The last gear in the wheel drive of a floor cleaning robot turns the wheel's axle.

- It meshes with a steel pinion of 17 teeth, module 1, 20°, at a centre distance of 51 mm. The reduction is 5:1.
- Wheel torque: 2.5 N m in steady work and 6 N m at starts and sills, in both directions, at up to 120 rpm.
- The axle is 12 mm thick, with two flats 9 mm apart. The seat is 8 mm long, between a shoulder and a washer.
- The case wall lies 44.9 mm from the axis.
- It runs in grease packed for life, in a closed case.
- Each robot has two, so 4,000 are needed a year.

A 5:1 step from 17 teeth needs 85, and module 1 then gives exactly the 51 mm between centres. Over the teeth the gear measures 87 mm, which leaves 1.4 mm to the case.

At 6 N m the teeth carry 6 / 0.0425 = 141 N. Over a face of 8 mm that bends the root with 141 / (8 × 1 × 0.44) = 40 MPa. This is little for steel C45 without hardening, but too near the strength of moulded acetal for years of starts in both directions.

The blank is a plain disc, turned, drilled and then hobbed. I leave it solid: it weighs about 0.35 kg, and pockets would add an operation. The bore is broached to the axle's two flats with 0.05 mm of play, so it needs no key. The flats see about 70 MPa at peak torque. The teeth are thinned by 0.1 mm for backlash, as the case is never quite true.

CAD program (FreeCAD, mm):

```python
"""Final gear."""

import math

import FreeCAD as App
import Part
from FreeCAD import Vector

GEAR_TEETH = 85
FINAL_MODULE = 1
GEAR_W = 8
BACKLASH = 0.1
AXLE_D = 12
AXLE_FLATS = 9


def polar(r, degrees):
    return Vector(r * math.cos(math.radians(degrees)), r * math.sin(math.radians(degrees)), 0)


def flats(d, across, height):
    """A round with two flats."""
    return Part.makeCylinder(d / 2, height).common(Part.makeBox(across, 2 * d, height, Vector(-across / 2, -d, 0)))


def teeth(module, count):
    """Involute outline, 20 degrees, with a tooth on the x axis."""
    pitch = module * count / 2
    base, root, tip = pitch * math.cos(math.radians(20)), pitch - 1.25 * module, pitch + module

    def involute(r):
        return math.tan(math.acos(base / r)) - math.acos(base / r)

    def half(r):
        return math.degrees((math.pi * module / 2 - BACKLASH) / (2 * pitch) + involute(pitch) - involute(r))

    edges = []
    flank = (root, (root + tip) / 2, tip)
    for k in range(count):
        a, b = k * 360 / count, (k + 1) * 360 / count
        edges += [
            Part.Arc(*[polar(r, a - half(r)) for r in flank]).toShape(),
            Part.LineSegment(polar(tip, a - half(tip)), polar(tip, a + half(tip))).toShape(),
            Part.Arc(*[polar(r, a + half(r)) for r in flank[::-1]]).toShape(),
            Part.LineSegment(polar(root, a + half(root)), polar(root, b - half(root))).toShape(),
        ]
    return Part.Face(Part.Wire(edges))


FLAT_PLAY = 0.05


def keyed_gear(module, count, width, d, across):
    """A steel gear for a shaft with two flats."""
    gear = teeth(module, count).extrude(Vector(0, 0, width))
    return gear.cut(flats(d + FLAT_PLAY, across + FLAT_PLAY, width))


result = keyed_gear(FINAL_MODULE, GEAR_TEETH, GEAR_W, AXLE_D, AXLE_FLATS)
Part.show(result)
```
